This is one of three blades of a right-handed propeller that gives about 15 N at 1,200 rpm in fresh water. The propeller turns inside a guard of 114 mm bore and should have a pitch near 90 mm at seven tenths of its radius. The brass hub is 18 mm in diameter, with slots 1.6 mm wide whose floors lie 5.5 mm from the axis, at 27 degrees to the plane of rotation; the blade is silver-soldered into one. Now and then it strikes weed or a line. Two propellers are built a year, so six blades are needed.

Six blades don't justify a casting pattern, so each is a flat shape cut by laser from 1.5 mm brass sheet and then rolled. Brass solders well to the hub, and C260 is the grade that forms cold.

The root is 17 mm wide, starts on the slot's floor and stays flat as far as the hub's rim. The outline widens to 43 mm at a radius of 32 mm and ends at 51 mm, about 6 mm inside the guard.

One roll of 90 mm radius, about a line skewed by 40 degrees, gives camber, twist and rake together. The twist takes the slot's 27 degrees down towards the pitch that is wanted further out.

With 5 N acting about 27 mm outside the hub, the root sees 135 N mm over 17 x 1.5²/6 = 6.4 mm³. That is 21 MPa, low even for brass softened by the torch.

The model, in build123d:

```python
"""Right blade."""

from build123d import *

BLADE_ROOT = 5.5
BLADE_T = 1.5
BLADE_EDGE = [(9.5, 8.5), (20, 15), (32, 21.5), (43, 19.5), (49.5, 10), (51, 0)]  # radius and half chord
ROLL_SKEW, ROLL_START, ROLL_R = 40, 14, 90  # a roll about a skew line gives camber, twist and rake
GUARD_D = 120


def blade_outline():
    root = BLADE_EDGE[0][1]
    with BuildSketch(mode=Mode.PRIVATE) as outline:
        with BuildLine():
            edge = Spline(*BLADE_EDGE, *[(u, -v) for u, v in BLADE_EDGE[-2::-1]])
            Polyline(edge @ 1, (BLADE_ROOT, -root), (BLADE_ROOT, root), edge @ 0)
        make_face()
    return outline.sketch


def make_left_blade():
    with BuildPart() as blade:
        with BuildSketch(Plane.XZ.rotated((0, 0, ROLL_SKEW))):
            with BuildLine():
                flat = Line((-GUARD_D / 4, 0), (ROLL_START, 0))
                JernArc(flat @ 1, flat % 1, ROLL_R + BLADE_T / 2, 30)
            trace(line_width=BLADE_T)
        extrude(amount=GUARD_D / 2, both=True)
        extrude(blade_outline(), amount=GUARD_D / 4, both=True, mode=Mode.INTERSECT)
    return blade.part


with BuildPart() as blade:
    add(mirror(make_left_blade(), about=Plane.XZ, mode=Mode.PRIVATE))

result = blade.part
```
